Short straight connectors are needed at three places in the DN100 pipework of a cooling unit, 600 a year, each between two fittings of 114.3 outside diameter. Rigid grooved couplings 47 wide join both ends; their keys need a groove of 110.1 diameter, 8.7 wide, 15.9 from the end, and their 24 wide gaskets must both be pushed back onto the connector while a fitting is swung in, in a space of no more than 100 between the fittings. Inside flows building water or water with glycol at up to 10 bar and 42 °C, which must pick up no rust.

With grooves at both ends and so little between them, one turned piece does the job without a weld. I saw it from heavy 304 pipe, 114.3 outside and 102.3 inside, face and groove it on the lathe, and passivate it.

The groove is 2.1 deep, so thin 2 mm tube would be cut through. Here 3.9 of the 6 mm wall remains below it. At 10 bar the pressure pulls the joint apart with 10.3 kN, which puts 8 MPa along the pipe at the groove; the hoop stress there is 13 MPa.

The length is 90. Both gaskets pushed back take up 48 of it, so they don't meet, and the finished couplings stand 43 apart. It also stays within the 100 allowed.

The part in FreeCAD (millimetres):

```python
"""Nipple."""

import FreeCAD as App
import Part
from FreeCAD import Vector

PIPE_D = 114.3
BORE = 102.3
GROOVE_D = 110.1
GROOVE_AT = 15.9
GROOVE_W = 8.7
NIPPLE_L = 90


def groove(z):
    """A ring to cut from the pipe, from z up."""
    outer = Part.makeCylinder(PIPE_D / 2 + 1, GROOVE_W, Vector(0, 0, z))
    inner = Part.makeCylinder(GROOVE_D / 2, GROOVE_W, Vector(0, 0, z))
    return outer.cut(inner)


pipe = Part.makeCylinder(PIPE_D / 2, NIPPLE_L).cut(Part.makeCylinder(BORE / 2, NIPPLE_L))
result = pipe.cut(groove(GROOVE_AT)).cut(groove(NIPPLE_L - GROOVE_AT - GROOVE_W))
result = result.removeSplitter()

Part.show(result)
```
